- Hinge pin between two moulded plastic track links of a small robot. It must stay in for good, yet a school must be able to drive it out with a punch.
- Datum: the outer face of the outermost knuckle, where the pin enters.
- The first link's bores are 1.55 mm; its outermost knuckle is 3.1 mm wide. The pin is fixed in this link.
- The second link's bores are 1.7 mm, and it turns on the pin.
- The knuckles span 40.6 mm in all, and meet at six faces.
- At the entry side, the links' edges stand 1.2 mm beyond the datum, with a 4.2 mm gap between them for whatever projects.
- Pull across the joint: 10 N.
- Dry indoor air, with handling.
- 138,000 a year.

Strength hardly matters: even if one face carried all 10 N, a 1.5 mm pin would see 10 / 1.77 = 6 MPa. Staying in place and cheap making decide the shape.

At this number the pin is cold headed from C10C wire. The first blow extrudes the 1.5 mm shank; the second swells the neck and forms the head. The pin is then knurled and blackened against light rust.

The shank slides through the 1.55 mm bores and turns freely in the 1.7 mm ones. The neck is 1.65 mm for 3 mm under the head, inside the 3.1 mm outer knuckle. It is 0.1 mm tight before knurling, and the raised crests bite further.

The head, 2.6 mm across and 0.6 mm high, stops the pin at the right depth and stays below the links' edges. At 40.4 mm the shank ends 0.2 mm inside the far face, where a punch can reach it. A 0.3 mm chamfer leads it in.

The part in CadQuery (millimetres):

```python
"""Track pin."""

import cadquery as cq

PIN_D, PIN_L, PIN_HEAD_D, PIN_HEAD_H = 1.5, 40.4, 2.6, 0.6
KNURL_D, KNURL_L = 1.65, 3  # 0.1 tight in the first link's 1.55 bore before knurling, which raises the crests by 0.1 more

result = (
    cq.Workplane("XY")
    .circle(PIN_HEAD_D / 2)
    .extrude(PIN_HEAD_H)
    .faces(">Z")
    .edges()
    .fillet(0.3)
    .union(cq.Workplane("XY").circle(KNURL_D / 2).extrude(-KNURL_L))
    .union(cq.Workplane("XY").circle(PIN_D / 2).extrude(-PIN_L))
    .faces("<Z")
    .edges()
    .chamfer(0.3)
)
```
